- Front end of a 60 mm servo motor: bolts it to the machine and seats the front bearing. 50,000 a year.
- Datum: mounting face and shaft axis; plus is rearward.
- Machine: 60 square, pilot 50 h7 standing 3 forward, four M5 screws on a 70 circle at 45°, heads (8.5 across) tightened from behind.
- Bearing 17 x 35 x 10, front face at 0, outer ring clamped. A clip 24 across and 1 thick turns directly in front of it; the 17 mm shaft passes out without a seal.
- Clamp plate behind the bearing: 50.2 across, M2.5 threads at (±21.3, 0), round 2.8 tab centred at (0, -25.2).
- Body tube: face at 9, bore 55.2 H7. Four M3 screws from behind at (16.3, 26.5), repeated every 90°, tips at 2.8.
- Loads: 335 N radial at the bearing, with 38 N rearward (68 rearward from the shaft, less 30 forward from a preload spring); 4.8 N m.

Pilot, bearing seat and tube spigot must share one axis, so I die cast the shape in A380 and then turn these faces.

The seat is 35.01 across and 9.8 deep. The bearing stands 0.2 proud, so the plate clamps the ring and not the casting. In front of it a 26 mm recess, 1.4 deep, clears the clip, and an 18 mm hole leaves 0.5 mm round the shaft.

The spigot enters the tube by 2.5 mm with 0.03 play. Inside it, a 3 mm notch takes the plate's tab and so lines up its threads. The plate's screws come from the front, in 5 mm counterbores that hide their heads below the pilot face.

Corner flutes leave 6 mm ears for the M5 heads. Six drafted pockets round the bearing keep the walls even; two bosses and four 2.4 mm ribs between them carry the seat. The M3 threads run 7 mm deep, which gives 6.2 mm of engagement.

The part in CadQuery (millimetres):

```python
"""Front flange."""

import math
import cadquery as cq

SIDE = 60
FLAT = 39
BOLT_CIRCLE, BOLT_HOLE = 70, 5.5  # 60 mm servo flange: 4 x 5.5 on 70, pilot 50 h7
PILOT_D, PILOT_H = 49.99, 3
EAR_T, EAR_R, FLUTE_R = 6, 4, 5.25
FRAME_FRONT = 9
TIE = (16.3, 26.5)  # the M3 screws stand in one pinwheel; the other, CAP_SCREWS, has only blind cored holes here
TIE_THREAD = 7
TIE_DRILL = 7.8
STOCK, DRAFT, CORE_DRAFT, ROOT_R = 0.5, 1.5, 3.5, 0.8
LEAD_IN = 0.4
SPIGOT_H, SPIGOT_PLAY, SPIGOT_IN = 2.5, 0.03, 50.4  # the spigot is turned g6, in an H7 bore
POCKET_IN, POCKET_FLOOR, RIB, CORED_D = 40.6, 2.5, 2.4, 4
FRONT_BEARING = (17, 35, 10, 22.8)
FRONT_SEAT = 35.01
CLIP_ROOM_D, CLIP_ROOM = 26, 1.4
FRONT_GAP_D = 18
NOTCH_W = 3
SEAT_DEPTH = FRONT_BEARING[2] - 0.2  # the bearing stands proud, so that the retainer clamps its ring
RETAINER_SCREWS, RETAINER_CIRCLE, RETAINER_CLEAR, RETAINER_SINK, RETAINER_SEAT, RETAINER_BOSS = 2, 42.6, 2.9, 5, 0.5, 7
FRAME_STEP = 55.2
TIES = [(TIE[0], TIE[1]), (-TIE[1], TIE[0]), (-TIE[0], -TIE[1]), (TIE[1], -TIE[0])]
CAP_SCREWS = [(-x, y) for x, y in TIES]


def lean(height, angle=DRAFT):
    return height * math.tan(math.radians(angle))


def turned(*points):
    """A solid of revolution about Z through points (radius, z)."""
    return cq.Workplane("XZ").polyline(points).close().revolve(360, (0, 0, 0), (0, 1, 0))


def tapped(size, core, thread, drilled):
    """A blind tapped hole down from z = 0, with the drill's point."""
    return turned((0, 0), (size / 2, 0), (size / 2, -thread), (core / 2, -thread), (core / 2, -drilled), (0, -drilled - lean(core / 2, 20)))


def die_steel(sketch, z, depth, draft):
    """What a die presses down into a casting from z: drafted, with a rounded foot."""
    return (
        cq.Workplane(cq.Plane(origin=(0, 0, z), xDir=(1, 0, 0), normal=(0, 0, -1)))
        .placeSketch(sketch)
        .extrude(depth, taper=draft)
        .faces("<Z")
        .edges()
        .fillet(ROOT_R)
    )


# four notches, each open to a corner of the square
FLUTES = (
    cq.Sketch()
    .rarray(FLAT + 24, FLAT + 24, 2, 2)
    .rect(24, 24)
    .reset()
    .vertices()
    .fillet(FLUTE_R)
)

# six pockets between the screw bosses and ribs
POCKETS = (
    cq.Sketch()
    .circle(SPIGOT_IN / 2 - STOCK - 0.1)
    .circle(POCKET_IN / 2, mode="s")
    .rect(SIDE, RETAINER_BOSS, mode="s")
    .rect(SIDE, RIB, angle=45, mode="s")
    .rect(SIDE, RIB, angle=135, mode="s")
    .reset()
    .vertices()
    .fillet(1.5)
)

spigot, top, boss, c = (FRAME_STEP - SPIGOT_PLAY) / 2, FRAME_FRONT + SPIGOT_H, SEAT_DEPTH, LEAD_IN

# the drafted square is SIDE wide at the raw rear face, STOCK below z = 0
side = SIDE - 2 * lean(STOCK)
plate = (
    cq.Workplane("XY")
    .placeSketch(cq.Sketch().rect(side, side).vertices().fillet(EAR_R - lean(STOCK)))
    .extrude(FRAME_FRONT, taper=DRAFT)
    .cut(die_steel(FLUTES, FRAME_FRONT + STOCK, FRAME_FRONT + STOCK - EAR_T, DRAFT + 0.3))
)

pilot = (
    cq.Workplane("XY", origin=(0, 0, -PILOT_H))
    .circle(PILOT_D / 2)
    .extrude(PILOT_H)
    .faces("<Z")
    .edges()
    .chamfer(c)
)
front = (
    cq.Workplane("XY", origin=(0, 0, FRAME_FRONT))
    .circle(spigot)
    .extrude(SPIGOT_H)
    .faces(">Z")
    .edges()
    .chamfer(c)
)

# bearing bore, circlip room and shaft hole
bore = turned(
    (0, top), (SPIGOT_IN / 2, top), (SPIGOT_IN / 2, boss),
    (FRONT_SEAT / 2 + c, boss), (FRONT_SEAT / 2, boss - c), (FRONT_SEAT / 2, 0),
    (CLIP_ROOM_D / 2, 0), (CLIP_ROOM_D / 2, -CLIP_ROOM),
    (FRONT_GAP_D / 2, -CLIP_ROOM), (FRONT_GAP_D / 2, -PILOT_H), (0, -PILOT_H),
)

flange = plate.union(pilot).union(front).cut(bore)
flange = flange.cut(die_steel(POCKETS, boss + STOCK, boss + STOCK - POCKET_FLOOR, CORE_DRAFT))

# cored screw holes
cap_core = cq.Solid.makeCone(
    CORED_D / 2 - lean(FRAME_FRONT - POCKET_FLOOR, CORE_DRAFT), CORED_D / 2, FRAME_FRONT + STOCK - POCKET_FLOOR
)
flange = flange.cut(
    cq.Workplane("XY", origin=(0, 0, POCKET_FLOOR))
    .pushPoints(CAP_SCREWS)
    .eachpoint(lambda loc: cap_core.moved(loc), True)
)
retainer_core = cq.Solid.makeCone(
    RETAINER_CLEAR / 2, RETAINER_CLEAR / 2 + lean(boss + 2 * STOCK, 2), boss + 2 * STOCK
)
flange = flange.cut(
    cq.Workplane("XY", origin=(0, 0, -STOCK))
    .polarArray(RETAINER_CIRCLE / 2, 0, 360, RETAINER_SCREWS)
    .eachpoint(lambda loc: retainer_core.moved(loc), True)
)
flange = flange.cut(
    cq.Workplane("XY", origin=(0, 0, -PILOT_H))
    .polarArray(RETAINER_CIRCLE / 2, 0, 360, RETAINER_SCREWS)
    .circle(RETAINER_SINK / 2)
    .extrude(PILOT_H + RETAINER_SEAT)
)

flange = flange.cut(
    cq.Workplane("XY", origin=(0, 0, -PILOT_H))
    .polarArray(BOLT_CIRCLE / 2, 45, 360, 4)
    .circle(BOLT_HOLE / 2)
    .extrude(PILOT_H + top)
)

tie_hole = tapped(3, 2.5, TIE_THREAD, TIE_DRILL).val()
flange = flange.cut(
    cq.Workplane("XY", origin=(0, 0, FRAME_FRONT))
    .pushPoints(TIES)
    .eachpoint(lambda loc: tie_hole.moved(loc), True)
)

flange = flange.cut(
    cq.Workplane("XY", origin=(0, -SPIGOT_IN / 2, boss)).circle(NOTCH_W / 2).extrude(SPIGOT_H)
)

result = flange
```
